When a robot's vacuum gripper brushes a stack or a conveyor rail, this guard should take the knock and spare the soft cups; the yearly need is 600. It fixes to the top of a bar whose centreline is 90 mm from the gripper's middle, by two M8 threads 30 mm apart along the bar. On the bar's top the foot of the gripper's bridge ends 37 mm from the middle of these threads on one side, and a cross plate begins 43 mm from it on the other. The bar's outer side is at 130 mm, the cups reach out to 117 mm, and their lips hang 93 mm below the bar's top. The guard may reach out to 220 mm, must end above the lips, and should stand 200 N at its lower edge.

One bend does the job: a narrow arm runs out over the bar, and a wide plate hangs down in front of the cups. The plate's middle is 200 mm from the gripper's centre, well clear of the cups, and its lower edge is 85 mm below the bar's top, so the lips still lead by 8 mm.

I cut it from 5 mm S235. A 200 N knock on an 87 mm lever bends the 56 mm wide arm with 17,500 / 233 = 75 MPa, and about 110 MPa between the screw holes. Both are well under yield.

Only the part that meets the knocks is wide: 220 mm over the lowest 65 mm. Above that the sheet is cut back to the arm's width, so that it passes between the bridge's foot and the cross plate, with 9 and 15 mm to spare. This also saves weight on the gripper.

CAD program (CadQuery, mm):

```python
"""Side guide. x runs along the bar from midway between the screws, y outward from the gripper's middle, and z up; z = 0 is the robot's flange, 285 above the bar's top."""

import cadquery as cq

BAR_TOP = -285
BAR_Y = 90
GUIDE_X = (322, 352)
GUIDE_SHEET = 5
GUIDE_LINE = [(BAR_Y - 15, BAR_TOP + 2.5), (200, BAR_TOP + 2.5), (200, BAR_TOP - 85)]

(back, flat), (upright, _), (_, bottom) = GUIDE_LINE
half = GUIDE_SHEET / 2

# The bent sheet, with an inside bend radius of one sheet thickness
guide = (
    cq.Workplane("YZ")
    .polyline([
        (back, flat - half),
        (upright - half, flat - half),
        (upright - half, bottom),
        (upright + half, bottom),
        (upright + half, flat + half),
        (back, flat + half),
    ])
    .close()
    .extrude(110, both=True)
    .edges(">Y and >Z")
    .fillet(2 * GUIDE_SHEET)
    .edges(cq.selectors.NearestToPointSelector((0, upright - half, flat - half)))
    .fillet(GUIDE_SHEET)
)

# Clearance on both sides of the neck
for s in (-1, 1):
    notch = (
        cq.Workplane("XZ")
        .center(s * (28 + 130) / 2, (BAR_TOP - 20) / 2)
        .rect(130 - 28, 20 - BAR_TOP)
        .extrude(-210)
        .edges("|Y")
        .fillet(4)
    )
    guide = guide.cut(notch)

# Screw holes
middle = sum(GUIDE_X) / 2
screws = (
    cq.Workplane("XY", origin=(0, 0, BAR_TOP))
    .pushPoints([(x - middle, BAR_Y) for x in GUIDE_X])
    .circle(9 / 2)
    .extrude(-BAR_TOP)
)

result = guide.cut(screws)
```
